An energy chain, 48 mm wide and 32 mm high, needs a bed behind a sampling robot's two columns, 150 a year. With x from the machine's middle and heights from the chain's seat, the bed hangs on M4 posts at x = -156 and 344, 11 and 26 mm up, whose faces lie 30 mm ahead of the chain's centre line; the chain's fixed end, on a 1 mm pad, has two M4 threads 24 mm apart at x = 125.5 and runs left, where up to 20 N of chain and cable hangs free, centred on about x = -600. Cables arrive through a 30 mm hole at x = 200, 12 mm up, two 12 mm meter sockets must face the rear, and the lids on the columns' backs, 38 mm ahead of the posts' faces, must come off with the bed in place: the lower right one ends at -12 mm and comes straight out, the upper right one starts there and lifts 50 mm to pass over the bed, and the left one slides out to the left between column and bed.

A channel folded from 2 mm aluminium gives floor, guide walls and stiffness in one piece. It is 60 mm deep and 37 mm high, which leaves 4 mm on each side of the chain, brings the walls 2 mm above it and keeps clear of the lids.

The hanging chain puts 20 N x 444 mm, about 9 N m, on the left posts. The section there, less its holes, sees under 10 MPa.

The left screws are behind the rear wall, so that wall has two 9 mm holes for the key. At the right only the front wall runs on, as a 16 mm tab, and its screws are in the open.

A 64 x 24 mm slot in the front wall faces the cable hole and lets the cables fan out toward the chain. The meter sockets have 12.2 mm holes in the rear wall, 30 mm apart. A row of 5 mm holes at 44 mm pitch takes cable ties. The top corners at the left end are rounded 5 mm.

The part in build123d (millimetres):

```python
"""Chain tray. x = 0 is the machine's middle, y = 0 the posts' faces, z = 0 the tray's underside, 2 mm below the chain's seat."""

import math
from build123d import *

UP, DOWN, RIGHT, LEFT, BACK, FRONT = (0, 0, 1), (0, 0, -1), (1, 0, 0), (-1, 0, 0), (0, 1, 0), (0, -1, 0)
SIDES = (-1, 1)
CLEAR = {3: 3.4, 4: 4.5, 5: 5.5, 6: 6.6, 8: 9}
COLUMN_X = 250
COLUMN_Y = 310
COLUMN_D = 80
COLUMN_BACK = COLUMN_Y + COLUMN_D / 2
X_CHAIN = dict(pitch=47, step=30, height=32, width=48, wall=5, pin=8, lower=14, upper=6, holes=24, screw=4, bush=5, divider=-7.3)
CHAIN_PAD = 1
TRAY_X0, TRAY_X1, TRAY_Y, TRAY_D, TRAY_Z, TRAY_H, TRAY_T, TRAY_R = -459, 335, 390, 60, 282, 37, 2, 5
TRAY_HOLE_X, TRAY_HOLE_PITCH, TRAY_HOLE_D, TRAY_HOLE_Z = -448, 44, 5, 310
TRAY_POST_X, TRAY_POST_Z, TRAY_TAB_X = 94, (295, 310), 351  # it stands on the right lip of each column, clear of the lids
X_CHAIN_AT = (102, TRAY_Y + TRAY_D / 2, TRAY_Z + TRAY_T + CHAIN_PAD + X_CHAIN["height"] / 2)
TRAY_GROMMET = (200, 296)
METER_SOCKETS = [(270, 302), (300, 302)]  # in the tray's rear wall


def local(points, origin):
    return [Vector(p) - Vector(origin) for p in points]


def shifted(points, way, by):
    return [Vector(p) + Vector(way) * by for p in points]


def chain_pins(chain, travel=0):
    """Pins of an energy chain as (along, up, heading of the link that follows), and the bend at each pin. The chain leaves its fixed end toward +along."""
    count = round(180 / chain["step"])
    first = chain["lower"] - travel / (2 * chain["pitch"])
    bends = [chain["step"] * max(0, min(1, k - first + 1, first + count - k)) for k in range(chain["lower"] + count + chain["upper"])]
    pins, along, up, heading = [], 0, 0, 0
    for bend in bends:
        heading += bend
        pins.append((along, up, heading))
        along, up = along + chain["pitch"] * math.cos(math.radians(heading)), up + chain["pitch"] * math.sin(math.radians(heading))
    return pins, bends


def chain_places(chain, start, way):
    """The fixed end, the links and the moving end."""
    frame = Location(Plane(start, x_dir=way, z_dir=UP))
    return [frame * Pos(along, 0, up) * Rot(0, -heading, 0) for along, up, heading in [(-chain["pitch"], 0, 0), *chain_pins(chain)[0]]]


def chain_screws(chain, place):
    """Where the two screws of a chain's end meet the face that it is fixed to."""
    return [(place * Pos(chain["pitch"] / 2, s * chain["holes"] / 2, -chain["height"] / 2 - CHAIN_PAD)).position for s in SIDES]


X_LINKS = chain_places(X_CHAIN, X_CHAIN_AT, LEFT)
X_CHAIN_FIXED = chain_screws(X_CHAIN, X_LINKS[0])
TRAY_POSTS = [(s * COLUMN_X + TRAY_POST_X, COLUMN_BACK, z) for s in SIDES for z in TRAY_POST_Z]
TRAY_AT = (0, TRAY_Y, TRAY_Z)


def block(xs, ys, zs, mode=Mode.ADD):
    """A box between two x, two y and two z."""
    with Locations((sum(xs) / 2, sum(ys) / 2, sum(zs) / 2)):
        Box(*(abs(b - a) for a, b in (xs, ys, zs)), mode=mode)


def rounds(points, way, d, length, mode=Mode.ADD):
    """Cylinders that start at the points and run along way."""
    with Locations(*[Plane(Vector(p), z_dir=way) for p in points]):
        Cylinder(d / 2, length, align=(Align.CENTER, Align.CENTER, Align.MIN), mode=mode)


def holes(points, way, d, depth):
    rounds(points, way, d, depth, Mode.SUBTRACT)


def folded(plane, points, thickness, radius):
    """The section of a strip that is folded at right angles; the points are its middle line."""
    with BuildSketch(plane) as section:
        with BuildLine():
            FilletPolyline(*points, radius=radius + thickness / 2)
        trace(line_width=thickness)
    return section.sketch.clean()


t = TRAY_T
with BuildPart() as tray:
    section = folded(Plane.YZ.offset(TRAY_X0), [(t / 2, TRAY_H), (t / 2, t / 2), (TRAY_D - t / 2, t / 2), (TRAY_D - t / 2, TRAY_H)], t, t)
    extrude(section, amount=TRAY_X1 - TRAY_X0, dir=RIGHT)
    fillet(tray.edges().filter_by(Axis.Y).group_by(Axis.X)[0].group_by(Axis.Z)[-1], TRAY_R)
    block((TRAY_X1, TRAY_TAB_X), (0, t), (3 * t, TRAY_H))  # for the right posts
    ties = [TRAY_HOLE_X + k * TRAY_HOLE_PITCH for k in range(14)]
    holes([(x, 0, TRAY_HOLE_Z - TRAY_Z) for x in ties if all(abs(x - p[0]) > 12 for p in TRAY_POSTS)], BACK, TRAY_HOLE_D, TRAY_D)
    screws = [(p[0], 0, p[2] - TRAY_Z) for p in TRAY_POSTS]
    holes(screws, BACK, CLEAR[4], t)
    holes(shifted(screws[:2], BACK, TRAY_D), FRONT, 9, t)  # for the key
    holes([(x, TRAY_D, z - TRAY_Z) for x, z in METER_SOCKETS], FRONT, 12.2, t)
    holes(local(X_CHAIN_FIXED, TRAY_AT), DOWN, CLEAR[4], t)
    with BuildSketch(Plane.XZ):  # the cables come in here from the hole at x = 200
        with Locations((TRAY_GROMMET[0], TRAY_H / 2 + 1)):
            SlotOverall(64, 24)
    extrude(amount=-t, mode=Mode.SUBTRACT)

result = tray.part
```
